Design the pivot on which a lift link of a sewer crawler swings. It is fitted from outside into an aluminium block.

Distances are outward from the block's side face:
- Block: an 8 mm counterbore, 2 mm deep, then a 6.1 mm relief down to 3.5 mm, then an M6 thread whose full form ends 11.1 mm below the face.
- Link: stainless plate 4 mm thick with an 8 mm hole, inner face at 0.5 mm. It must swing freely through 53°.
- A second link sweeps past with its inner face at 8.0 mm; nothing may touch it.
- Load across the pivot: up to 400 N, when the lift stalls against a pipe.
- Wet, gritty, without lubrication or seals.
- It must come out with a spanner after years of service.
- 600 a year.

A shoulder bolt does it in one piece: thread, bearing and head. Brass C360 runs on a stainless link without galling and is quick to turn from bar.

The 7.95 mm shank is 6.7 mm long. Two millimetres of it sit in the counterbore, so the side load enters the block through the shank and not the thread. At the block's face the bending stress is 400 × 2.5 / 49 = 20 MPa. The shank ends 0.2 mm beyond the link, so tightening clamps the shoulder in the block and leaves the link free.

The head is 2.8 mm thick and ends at 7.5 mm, 0.5 mm short of the passing link. It is 14 mm across with six flats at 13 mm for a spanner. The M6 end is 7.5 mm long. Its thread runs out in the last 1.5 mm before the shoulder, inside the block's relief, without an undercut that would weaken it.

The shape alone does not lock the bolt: half a turn back would bring its head against the passing link. So it is tightened to 3 N m with low-strength threadlocker. Even with a friction of 0.5, the loaded link drags at the shank with only 400 × 0.5 × 4 = 800 N mm, about a quarter of that. The threadlocker also keeps water out of the thread, where brass would make the aluminium corrode, and still yields to a spanner.

The part in CadQuery (millimetres):

```python
"""Rear pivot. z = 0 is the shoulder, 2 mm below the block's side face; z points outward."""

import math

import cadquery as cq

RUN = 0.05
LEAD = 0.3
LINK_T = 4
REAR_LINK_X = 25
PIVOT_D = 8
PIVOT_HEAD = 14
PIVOT_FLATS = 13
PIVOT_HEAD_T = 2.8
END_PLAY = 0.2
PIVOT_THREAD, PIVOT_DEPTHS, PIVOT_PILOTS = 6, (6.7, 9.5), (5.5, 2)  # how deep a bolt reaches, and its shank is let in: the first of each pair is for another bolt, the second for this one
FOOT_X = 24.5


# The shoulder is clamped in the block with 3 N m, and low-strength threadlocker on the thread: length of the shank, and of the threaded end
REAR_BOLT = (PIVOT_PILOTS[1] + REAR_LINK_X + LINK_T + END_PLAY - FOOT_X, PIVOT_DEPTHS[1] - PIVOT_PILOTS[1])


def pivot_bolt(grip, length):
    """The thread runs out before the shoulder, with no undercut."""
    r, shank, head, top = PIVOT_THREAD / 2, (PIVOT_D - RUN) / 2, PIVOT_HEAD / 2, grip + PIVOT_HEAD_T
    hexagon = (
        cq.Workplane("XY", origin=(0, 0, -length))
        .polygon(6, PIVOT_FLATS / math.cos(math.radians(30)))
        .extrude(length + top)
    )
    return (
        cq.Workplane("XZ")
        .polyline([(0, -length), (r - 0.6, -length), (r, 0.6 - length), (r, 0), (shank - LEAD / 2, 0), (shank, LEAD / 2),
                   (shank, grip), (head, grip), (head, top - 0.8), (head - 0.8, top), (0, top)])
        .close()
        .revolve(360, (0, 0, 0), (0, 1, 0))
        .intersect(hexagon)
    )


result = pivot_bolt(*REAR_BOLT)
```
